- Two of these hold a servo gear unit above a robot's carriage, one on each side of its pinion.
- Distance between the carriage's top and the underside of the gear unit's plate: 138.5 mm.
- Datum: pinion axis, x away from the rack, y along the rack. Post centres lie at y ±76.
- Two M10 screws enter each end, at x −10 and 28. They reach 17 mm in from below and 18 mm from above.
- The rack's teeth run past at x −29, along the whole length, so the post must stay clear of them.
- The pinion turns within a 35 mm radius.
- In a quick stop the rack pushes with up to 4,800 N along y and 1,900 N along x, shared by both posts.
- Oil mist and dust, up to 45 °C.
- 200 a year.

A spacer with threads in both ends can be a plain length of bar. I saw it from 60 × 25 mm bright S235, mill both ends square, drill and tap them, and zinc plate it against the mist. The two posts of a pair are milled in one clamping, so that they are equally long: a difference of 0.2 mm, usual from the saw, would lean the pinion by 0.04 mm across its 29 mm wide teeth.

The 60 mm side lies along x and covers both screws, with 11 mm from each hole's centre to the end. It starts at x −21, which leaves 8 mm to the rack's teeth. The 25 mm side lies along y, so its inner face is 63.5 mm from the pinion's axis, well clear of the 35 mm radius.

The push acts across the thin side. Taken as a plain cantilever, one post sees 2,400 N × 138.5 mm = 332 N m on 60 × 25² / 6 = 6,250 mm³, or 53 MPa. That push acts at the pinion's pitch line, 41 mm in x from the posts' middle, so it also twists the pair: 4,800 N × 41 mm / 152 mm = 1,300 N along x on each post, in opposite directions. With half of the 1,900 N, the worse post sees 2,250 N along x, or 312 N m on 25 × 60² / 6 = 15,000 mm³, which adds 21 MPa. The sum of 74 MPa is a third of S235's yield point. The gear unit's plate ties the two tops together, so the real figure is lower.

The threads are 21 mm deep, so neither screw bottoms.

CAD program (FreeCAD, mm):

```python
"""Drive post: x from the pinion's axis, y from the post's own middle, z up from the carriage's top."""

import FreeCAD as App
import Part
from FreeCAD import Vector

UP = Vector(0, 0, 1)
DOWN = Vector(0, 0, -1)


def pm(half, middle=0):
    return [middle - half, middle + half]


def pairs(xs, ys):
    return [(x, y) for x in xs for y in ys]


GRIND = 0.5
PITCH = {3: 0.5, 4: 0.7, 5: 0.8, 6: 1, 8: 1.25, 10: 1.5, 12: 1.75, 16: 2, 24: 3}
FLANGE_BLOCK = dict(size=30, w=90, h=42, length=98, holes=pairs(pm(26), pm(36)), m=10, thread=14)  # HGW30CC
PEDESTAL_H = 535
BEAM_H = 200
BEAM_TOP = PEDESTAL_H + BEAM_H
PAD_T = 15 - GRIND
CARRIAGE_Z, CARRIAGE_T = BEAM_TOP + PAD_T + FLANGE_BLOCK["h"], 24
RISER_H = 26
RAM_H = 150
RAM_Z = CARRIAGE_Z + CARRIAGE_T + RISER_H + FLANGE_BLOCK["h"] + PAD_T + RAM_H / 2
DRIVE_PLATE_T = 15
DRIVE_SLOTS = pairs((-10, 28), pm(76))
PINION_DROP = 70
POST_L, POST_T = 60, 25
POST_H = RAM_Z - RAM_H / 2 + PINION_DROP + 1 - DRIVE_PLATE_T - CARRIAGE_Z - CARRIAGE_T


def at(points, way=UP):
    """Places whose z axis points the given way."""
    return [App.Placement(Vector(*p), App.Rotation(UP, way)) for p in points]


def on_z(points, z, way=UP):
    return at([(x, y, z) for x, y in points], way)


def block(x, y, z):
    """A box between two values on each axis."""
    return Part.makeBox(x[1] - x[0], y[1] - y[0], z[1] - z[0], Vector(x[0], y[0], z[0]))


def tap_blind(shape, places, m, depth):
    """A blind thread, with the tap drill three pitches deeper."""
    core, floor = (m - PITCH[m]) / 2, -depth - 3 * PITCH[m]
    thread = Part.makeCylinder(m / 2, depth, Vector(0, 0, -depth))
    drill = Part.makeCylinder(core, -floor, Vector(0, 0, floor))
    tip = Part.makeCone(0, core, 0.6 * core, Vector(0, 0, floor - 0.6 * core))
    tool = thread.multiFuse([drill, tip]).removeSplitter()
    for place in places:
        shape = shape.cut(tool.transformed(place.toMatrix()))
    return shape


def make_drive_post():
    holes = pairs(sorted({x for x, _ in DRIVE_SLOTS}), [0])
    middle = sum(x for x, _ in holes) / 2
    post = block(pm(POST_L / 2, middle), pm(POST_T / 2), (0, POST_H))
    return tap_blind(post, on_z(holes, POST_H) + on_z(holes, 0, DOWN), 10, 21)


result = make_drive_post()
Part.show(result)
```
